- Tube of a hydraulic cylinder: 138 bar working, 207 bar proof, hosed down daily.
- A piston sealing on a 56 mm bore travels 140 mm in it. The piston is 40 mm long and stops against the end pieces.
- Both end pieces have a socket 31 mm deep: M68 × 1.5 for the first 15 mm, then a 65 mm seal seat from 20 mm down. The socket floors stand 180 mm apart.
- The rear piece may be backed off by up to 1.5 mm; a locking ring, 10 mm long with the same thread, sits ahead of it.
- Sealing rings: 61 × 2.5 mm, one at each end.
- The pressure pulls the end pieces apart with 46 kN.
- Fitters tighten it with a hook spanner that has a 6 mm nose.
- Number: 150 a year.

The sockets fix the ends, so what remains is wall, length and finish. I turn the barrel from 304 to 179 mm, which leaves 0.5 mm free at each socket floor. At that length a boring bar can still bring the 56 mm bore close to size. It is then honed to size, to Ra 0.4 µm or finer, for the seal.

The outside is 75 mm. The thinnest wall with pressure on its inside only is the land behind each sealing ring, 64.94 mm across. The hoop stress there is 20.7 × (64.94² + 56²) / (64.94² − 56²) = 141 MPa at proof pressure, under the 205 MPa yield.

Each end has a plain land 64.94 mm across with a groove 2 mm deep, which squeezes the ring by about a fifth. The thread follows. At the rear it is 10.5 mm longer, to hold the locking ring. The bore opens to 57.6 mm over 3 mm at both mouths so that the piston's seal goes in uncut. A blind hole, 6 mm wide and 3 mm deep, takes the spanner.

The part in OpenSCAD (millimetres):

```openscad
// Barrel. z runs back from its front end; SEAM_Z, PISTON_Z and CAP_Z count from a point 176.5 mm ahead of that end.

$fn = 192;

RUN = 0.06;
BORE = 56;
STROKE = 140;
PISTON_L = 40;
BARREL_D = 75;
LOCK_L = 10;
SEAM_Z = 207;
SOCKET = 31;
PISTON_Z = SEAM_Z - SOCKET + STROKE;
CAP_Z = PISTON_Z + PISTON_L - SOCKET;  // the mouth of the rear end piece, screwed home; the piece may be backed off by up to a turn, and the locking ring holds it there
SPIGOT = SOCKET - 0.5;
BARREL_L = CAP_Z - SEAM_Z + 2 * SPIGOT;
REAR_SPIGOT = SPIGOT + LOCK_L + 0.5;
BARREL_THREAD = 68;
SEAL_SEAT = 65;
HOOK_HOLE = [6, 3];  // for a hook spanner, in barrel and lock ring: diameter, depth
BARREL_HOLE_Z = SPIGOT + 15;
eps = 0.01;

function reversed(points) = [for (i = [len(points) - 1 : -1 : 0]) points[i]];

function mirrored(points, length) = [for (p = reversed(points)) [p[0], length - p[1]]];

BARREL_ENDS = [
    for (end = [SPIGOT, REAR_SPIGOT]) [
        [SEAL_SEAT - 1, 0],
        [SEAL_SEAT - RUN, 1.5],
        [SEAL_SEAT - RUN, 14],
        [BARREL_THREAD, 15.5],
        [BARREL_THREAD, end],
        [BARREL_D - 1.6, end],
        [BARREL_D, end + 0.8]
    ]
];
BARREL_MOUTH = [[BORE + 1.6, 0], [BORE, 3]];
BARREL_GROOVE = [SEAL_SEAT - 4, 3.5, 6.9];
BARREL_RELIEFS = [for (end = [SPIGOT, REAR_SPIGOT]) [BARREL_THREAD - 2.4, end - 3, end]];

// A body about z, with square grooves outside.
module turned(outside, bore, grooves = []) {
    rotate_extrude()
        difference() {
            polygon([for (p = concat(outside, reversed(bore))) [p[0] / 2, p[1]]]);
            for (g = grooves)
                translate([g[0] / 2, g[1]])
                    square([g[0] / 2, g[2] - g[1]]);
        }
}

module hook_hole() {
    translate([0, -BARREL_D / 2 - eps, BARREL_HOLE_Z])
        rotate([-90, 0, 0])
            cylinder(d = HOOK_HOLE[0], h = HOOK_HOLE[1] + eps);
}

rear_grooves = [
    for (g = [BARREL_GROOVE, BARREL_RELIEFS[1]])
        [g[0], BARREL_L - g[2], BARREL_L - g[1]]
];

difference() {
    turned(
        concat(BARREL_ENDS[0], mirrored(BARREL_ENDS[1], BARREL_L)),
        concat(BARREL_MOUTH, mirrored(BARREL_MOUTH, BARREL_L)),
        concat([BARREL_GROOVE, BARREL_RELIEFS[0]], rear_grooves)
    );
    hook_hole();
}
```
